- Cross bar high between the two posts of a home trainer. It keeps the posts apart and holds a 20 kg bench when stored.
- Datum: the middle of the bar.
- At each end it is welded to a plate that bolts to the post; the plates' inner faces are 170 mm from the datum.
- Two M10 hanger rods pass through it vertically, 90 mm each side of the datum, with a nut above and below, each on a curved washer that fits the bar's round top or underside (15 mm radius). The bench hangs up to 100 mm ahead of them.
- Load: 100 N on each rod, plus about 1.5 kN along the bar when a post is pushed sideways.
- Dry room; 1,000 a year.

Strength hardly decides this bar. The 1.5 kN along it gives 3 MPa in a 70 x 30 x 3 flat-oval tube, and the bench adds little.

What matters is that the hangers stay upright. Each is tipped forward by 100 N x 100 mm = 10 Nm. With the tube's 70 mm side vertical, the two nuts' washers sit 70 mm apart and hold that with a couple of about 140 N.

S235 is enough. The tube is sawn square to 340 mm, so its ends meet the plates for welding. Two 11 mm holes are drilled through top and bottom in one pass, which keeps each pair in line. The bar is powder coated after welding.

CAD program (CadQuery, mm):

```python
"""Bench bar. Origin at its middle; z runs along the bar, y is up."""

import cadquery as cq

PM = (-1, 1)

RAIL_TUBE = (80, 40, 3)  # width, height, wall
BEAM_TUBE = (30, 70, 3)
HALF = RAIL_TUBE[1] / 2
CLEAR_10 = 11
SHELL_T = 2.5
TOP_X = 192.5
HANGER_X = 90

BENCH_HALF = TOP_X - HALF - SHELL_T
BENCH_BAR_HOLES = [(0, k * HANGER_X) for k in PM]

w, h, wall = BEAM_TUBE

tube = (
    cq.Workplane("XY", origin=(0, 0, -BENCH_HALF))
    .slot2D(h, w, 90)
    .slot2D(h - 2 * wall, w - 2 * wall, 90)
    .extrude(2 * BENCH_HALF)
)

holes = (
    cq.Workplane("XZ", origin=(0, h / 2, 0))
    .pushPoints(BENCH_BAR_HOLES)
    .circle(CLEAR_10 / 2)
    .extrude(h)
)

result = tube.cut(holes)
```
